Children start a toy robot by pressing a button in the end wall of a small housing. A bought switch sits behind the wall; this part passes the finger's push on to it.

- The switch's plunger is 3.5 mm across. It moves 1.3 mm at 1.6 N and springs back by itself.
- From the plunger's face at rest, the wall's inside is 1.86 mm away and its outside 3.2 mm.
- The hole in the wall is 3.6 mm across and in line with the plunger.
- A rib on the housing's floor, 2.8 mm wide, has its top 2.35 mm below the plunger's axis and its front 0.5 mm behind the plunger's face at rest. The switch's body begins 1.5 mm behind that face. A metal contact lies against the wall's inside, from 2.0 mm to one side of the axis.
- The button must not fall out or rattle, and should still stand proud when fully pressed.
- It is put in from inside, before the switch. No sharp edges; bright colour. 100,000 a year.

The push is only 1.6 N, so a plain ABS moulding will do, and its colour comes with the material. What matters is the fit between plunger and wall.

A stem of 3.36 mm slides in the 3.6 mm hole. Behind the wall sits a flange 1.83 mm thick in a gap of 1.86 mm, so there is almost no play to rattle. The flange is 4.2 mm long in one direction, 0.3 mm more than the hole on each side, which keeps the button in; the other way it is 3.4 mm, which passes the contact by 0.3 mm.

Nothing keeps the round stem from turning, so the flange's two ends are rounded to a radius of 2.1 mm about the stem's axis. With square ends 4.4 mm apart the button would jam: from about 6° a corner of the flange, 2.78 mm from the axis, would stand in front of the rib and stop the push after 0.5 mm of the 1.3 mm. However it is turned, the rounded flange passes the rib by 0.25 mm, or by 0.13 mm when the stem lies at the bottom of its hole, and each end still reaches 0.3 mm past the hole; at worst it comes back against the contact, 0.2 mm short of rest.

In all it is 5.03 mm long. At rest it stands 1.8 mm out of the wall, and after the full 1.3 mm of travel still 0.5 mm. The finger's end is rounded by 1.0 mm. The switch's own spring returns it, so it needs none.

CAD program (OpenSCAD, mm):

```openscad
// Touch button.

$fn = 96;

PITCH = 8.0;
PLATE = 3.2;
STUD_D = 4.8;
FINGER_Y = PITCH / 2 + STUD_D / 2;  // from the middle of four studs to their outer side
BUTTON_D = 3.4;
FLANGE_R = 2.1;  // the flange's round ends pass the floor's rib however the button turns
SWITCH_X = 7.6;
SWITCH_H = 5.0;
TOUCH_END = PITCH + FINGER_Y;  // from the housing's middle to the end wall's inside, at the roof; draft sets the wall 0.06 further out at the button

// A cylinder on z = 0 whose top edge is rounded.
module rounded_cylinder(r, h, fillet) {
    rotate_extrude()
        polygon(concat(
            [[0, 0], [r, 0]],
            [for (i = [0 : 24])
                [r - fillet + fillet * cos(i * 90 / 24),
                 h - fillet + fillet * sin(i * 90 / 24)]],
            [[0, h]]
        ));
}

// Its back lies on z = 0, against the switch.
module touch_button() {
    flange = TOUCH_END + 0.03 - SWITCH_X - SWITCH_H;
    linear_extrude(flange)
        intersection() {
            square([BUTTON_D, BUTTON_D + 1], center = true);
            circle(FLANGE_R);
        }
    rounded_cylinder(BUTTON_D / 2 - 0.02, flange + PLATE, 1.0);
}

touch_button();
```
